- Job: rear left support of a corner TV cabinet, where its straight back meets the side along the wall.
- Datum: floor z = 0; y = 0 at the back panel's inner face, minus toward the front; x = 0 at the post's side toward the cabinet's middle, plus outward.
- Back panel, 6 thick, lies on y = 0 and ends at x = 30. From there the wall panel, also 6, runs forward and outward at 45 degrees.
- Two 18 mm floors, z 76 to 94 and 249 to 267, are notched round the post. The notch edges lie at x = 0 and y = −44, with a 6 mm radius in the corner, and the floors must rest on the post.
- A stretcher, 19 thick, z 686 to 705, y −76 to 0, ends at x = 0 and comes in from above.
- An anti-tip strap pulls backward with 20 N at z 665.
- Cabinet top at z 705, glide 3 thick below; 450 N down.
- Quantity: 120 a year.

Three things meet here at two angles, so the post is one solid oak section, 74 x 50, with its outer rear corner bevelled at 45 degrees. That leaves a flat 30 wide for the back and one 62 wide for the wall panel, both with room for screws well inside the edge.

The floors sit in two housings, 18.2 high and 6 deep, across the front face. They carry the floors without relying on glue. The front inner corner is chamfered by 12: inside the housing 6 of that remains, which clears the 6 mm radius that the router leaves in the floors' notches.

At the top a dovetail socket, 12 deep and open upward, takes the stretcher and keeps the posts from spreading. The strap's screw has a pilot about 30 deep in solid wood, ample for 20 N. All of it is ripping, bevelling, routing and drilling.

CAD program (CadQuery, mm):

```python
"""Left rear post, drawn as the right one with x plus outward, then mirrored: in the result, outward is minus x."""

from math import radians, tan
import cadquery as cq

PLY, THIN_PLY = 18, 6
FIT = 0.2  # glue play
DOVETAIL_ANGLE, DOVETAIL_BREAK = 76, 1.5  # the socket's mouth is broken to clear the tail's round root
HEIGHT = 730
TOP_T = 25
CASE_H = HEIGHT - TOP_T
GLIDE_T = 3
NAIL_PILOT = (1.4, 19)
REAR_FOOT = (30, -25)
BOTTOM_Z = 94
DECK_Z = 249
RAIL_TAIL_W = 22
RAIL_TAIL_L = 12
RAIL_TAIL_T = 8
POST_W, POST_D, POST_BACK, POST_CHAMFER = 74, 50, 30, 12
POST_SECTION = [(0, 0), (0, POST_CHAMFER - POST_D), (POST_CHAMFER, -POST_D), (POST_W, -POST_D), (POST_W, POST_BACK - POST_W), (POST_BACK, 0)]
DADO_D = 6
STRAP_T = 1.5
STRAP_Z = 665
PANEL_SCREW = (3.5, 20)
TOP_SCREW = (4.8, 38)
WASHER_T = 1.2
EDGE_SCREW_Z, WALL_SCREW_EDGE = (150, 310, 470, 625), 10
ROW_SCREW_Z = (BOTTOM_Z - PLY / 2, DECK_Z + PLY / 2)


def socket(origin, width, depth, reach):
    """A dovetail socket, cut down from the origin at the post's top and into its side along x."""
    slope = 1 / tan(radians(DOVETAIL_ANGLE))
    waist = width / 2 - (depth - DOVETAIL_BREAK) * slope
    outline = [(depth, width / 2), (DOVETAIL_BREAK, waist), (0, waist + DOVETAIL_BREAK)]
    x, y, z = origin
    slot = (
        cq.Workplane("XY", origin=origin)
        .polyline(outline + [(x, -y) for x, y in reversed(outline)])
        .close()
        .extrude(-reach)
    )
    round_end = (
        cq.Workplane("XY", origin=(x, y, z - reach))
        .polyline([(depth, 0), *outline, (0, 0)])
        .close()
        .revolve(180, (0, 0, 0), (-1, 0, 0))
    )
    return slot.union(round_end)


def pilots(plane, points, screw, through):
    """Pilot holes for screws that first pass through a piece of that thickness."""
    d = round(0.7 * screw[0], 1)
    return cq.Workplane(plane).pushPoints(points).circle(d / 2).extrude(screw[1] - through + 1)


def make_right_rear_post():
    post = (
        cq.Workplane("XY", origin=(0, 0, GLIDE_T))
        .polyline(POST_SECTION)
        .close()
        .extrude(CASE_H - GLIDE_T)
    )
    for z in ROW_SCREW_Z:
        dado = cq.Workplane("XY").box(POST_W, DADO_D, PLY + FIT)
        post = post.cut(dado.translate((POST_W / 2, DADO_D / 2 - POST_D, z)))
    post = post.cut(socket((0, (POST_CHAMFER - POST_D) / 2, CASE_H), RAIL_TAIL_W, RAIL_TAIL_L, RAIL_TAIL_T))

    wall = cq.Plane(origin=(POST_BACK, 0, 0), xDir=(1, -1, 0), normal=(-1, -1, 0))
    post = (
        post.cut(pilots("XZ", [(POST_BACK / 2, z) for z in EDGE_SCREW_Z], PANEL_SCREW, THIN_PLY))
        .cut(pilots(wall, [(WALL_SCREW_EDGE, z) for z in EDGE_SCREW_Z], PANEL_SCREW, THIN_PLY))
        .cut(pilots("XZ", [(POST_BACK / 2, STRAP_Z)], TOP_SCREW, THIN_PLY + STRAP_T + WASHER_T))
    )

    nail_d, nail_depth = NAIL_PILOT
    glide_hole = cq.Workplane("XY", origin=(*REAR_FOOT, GLIDE_T)).circle(nail_d / 2).extrude(nail_depth)
    return post.cut(glide_hole)


part = make_right_rear_post()

result = part.mirror("YZ")
```
